- A steel V-block slides by hand along the table of a press. This part closes each end of the block and stops it from slipping off crosswise.
- Datum: the block's end face, at the middle of its lower edge. The face is 130 mm wide and 35 mm high.
- In the face are two 10 mm holes, 20 mm either side of the middle and 17 mm up, 32 mm deep.
- An M6 set screw can come in from the block's right side. It crosses the nearer hole 19 mm behind the face. Both ends of the block have their screw on that same side.
- The table's side lies 1 mm behind the end face, and its top is level with the block's underside.
- Loads: pushes by hand; no pressing force.
- Oil, grease and knocks, indoors.
- Needed: 2,400 a year, all alike.

At 2,400 a year a small mould makes sense, and ABS takes workshop knocks. The cap is a shell 79 mm wide and 14 mm deep with 3 mm walls and 1° of draft. It covers the block's full height and hangs 12 mm below it, so the lip meets the table's side after 1 mm of play.

Two pegs reach 30 mm into the block's holes. They taper from 9.9 mm at the face to 9.4 at the tip, to leave the mould and find the holes. They are hollow, because solid 10 mm pegs would sink and cool slowly beside 3 mm walls.

The set screw pins one peg through a 6.5 mm cross hole, 19 mm behind the face. At the other end of the block it meets the other peg, so both are drilled and one cap fits either end. A shallow panel and two grooves mark the front.

CAD program (CadQuery, mm):

```python
"""Block cap. Hangs over the edge of the table (BED in the code) and keeps the block on it; a screw through one peg pins it in the block.

The origin is the middle of the lower edge of the block's end face; Y points up, Z out of the face.
"""

import math

import cadquery as cq

FACE_Y = 114
BED_T = 12
BED_PAD_T = 4
BED_IN = FACE_Y + 1 + BED_PAD_T
BED_OUT = BED_IN + BED_T
BLOCK_L = 2 * BED_OUT + 2
BLOCK_H = 35
END_CAP_W, END_CAP_DEPTH, END_CAP_LIP, END_CAP_WALL, END_CAP_FLUTE = 79, 14, 12, 3, 31
PEG_X = 20
PEG_Z = 17
PEG_D = 10
PEG_L = 30
PEG_SCREW_Y = 113
PEG_HOLE = 6.5
SIDES = (-1, 1)


def oblong(width, height, radius):
    return cq.Sketch().rect(width, height).vertices().fillet(radius)


def rims(part, *diameters):
    """The round edges of those diameters."""
    return part.edges("%CIRCLE").filter(lambda e: any(abs(2 * e.radius() - d) < 0.001 for d in diameters))


def block_cap_blank():
    wall, deep = END_CAP_WALL, END_CAP_DEPTH
    height = BLOCK_H + END_CAP_LIP
    middle = (BLOCK_H - END_CAP_LIP) / 2

    room = (
        cq.Workplane("XY", origin=(0, middle, 0))
        .placeSketch(oblong(END_CAP_W - 2 * wall, height - 2 * wall, 1.5))
        .extrude(deep - wall, taper=1)
        .faces(">Z")
        .edges()
        .fillet(1)
    )
    part = (
        cq.Workplane("XY", origin=(0, middle, 0))
        .placeSketch(oblong(END_CAP_W, height, 1.5 + wall))
        .extrude(deep, taper=1)
        .faces(">Z")
        .edges()
        .fillet(1 + wall)
        .cut(room)
    )

    panel = (
        cq.Workplane("XY", origin=(0, middle, deep))
        .placeSketch(oblong(50, 25, 2))
        .extrude(-0.5, taper=30)
    )
    part = part.cut(panel)
    inset = 2 * 0.5 * math.tan(math.radians(30))
    for side in SIDES:
        flute = (
            cq.Workplane("XY", origin=(side * END_CAP_FLUTE, middle, deep))
            .slot2D(35, 2, 90)
            .workplane(offset=-0.5)
            .slot2D(35 - inset, 2 - inset, 90)
            .loft(ruled=True)
        )
        part = part.cut(flute)
    part = (
        part.faces("|Z")
        .filter(lambda f: abs(f.Center().z - (deep - 0.5)) < 0.1)
        .edges()
        .fillet(0.6)
    )

    peg_h = PEG_L + deep - wall
    for side in SIDES:
        foot = cq.Vector(side * PEG_X, PEG_Z, -PEG_L)
        part = part.union(cq.Workplane(obj=cq.Solid.makeCone(PEG_D / 2 - 0.3, PEG_D / 2 + 0.06, peg_h, foot)))
        part = part.cut(cq.Workplane(obj=cq.Solid.makeCone(PEG_D / 2 - 1.25, PEG_D / 2 - 1.6, peg_h, foot)))
    return rims(part, PEG_D + 0.12, PEG_D - 3.2).fillet(0.6)


blank = block_cap_blank()
screw_hole = (
    cq.Workplane("YZ", origin=(-END_CAP_W / 2, PEG_Z, PEG_SCREW_Y - BLOCK_L / 2))
    .circle(PEG_HOLE / 2)
    .extrude(END_CAP_W)
)

result = blank.cut(screw_hole)
```
